- Takes hot air from a blower forward, along an extruder's bare die, to the spot being welded.
- Datum: the extruder's axis, at the front end of its die's nose; distances run back from there. The die's tip stands 15 mm further forward.
- Blower: its axis is parallel to the extruder's, 105 mm away. Its mouth faces forward at 330 mm, with a 25.1 mm bore, 20 mm deep, and an M5 set screw.
- On the way: a steel plate from 105 to 111 mm, with a 29 mm hole whose centre is 43 mm from the extruder's axis.
- The die is up to 36 mm across and must stay clear.
- Air from a 1,600 W heater; felt lagging is wound round the outside.
- One blower stands on each side of the extruder. 20 ducts a year.

The air has to change direction only once, so this is one length of tube with one bend. Stainless 304 stands the heat without paint or plating. At 25 mm outside and 1 mm wall it slips into the blower's mouth, where the set screw holds it.

From the mouth's seat it runs 50 mm straight, bends 19° at 75 mm radius, three times its diameter, and runs another 205 mm. It ends 82 mm back and 34 mm from the axis, clear of the die. From there the jet meets the axis 17 mm in front of the datum, right at the die's tip.

At 19° the tube needs 28.5 mm of the plate's 29 mm hole. The bend lies in one plane, so the same piece serves both sides.

The model, in CadQuery:

```python
"""Blower duct.

The origin is the middle of the end that seats in the blower's mouth, 350 mm back from the brief's datum and 105 mm from the extruder's axis.
-Z points forward, and +Y toward the extruder's axis.
"""

import math

import cadquery as cq

DUCT_WALL = 1
SPOUT_D = 25
SPOUT_START = 50
SPOUT_R = 75
SPOUT_BEND = 19
SPOUT_RUN = 205
outside = SPOUT_D
bore = SPOUT_D - 2 * DUCT_WALL
start = 0
run = SPOUT_RUN

bend = math.radians(SPOUT_BEND)
bend_end = (
    SPOUT_R * (1 - math.cos(bend)),
    -SPOUT_START - SPOUT_R * math.sin(bend),
)

path = (
    cq.Workplane("YZ")
    .moveTo(0, -start)
    .lineTo(0, -SPOUT_START)
    .tangentArcPoint(bend_end, relative=False)
    .polarLine(run, SPOUT_BEND - 90)
)

result = (
    cq.Workplane("XY")
    .workplane(offset=-start)
    .circle(outside / 2)
    .circle(bore / 2)
    .sweep(path)
)
```
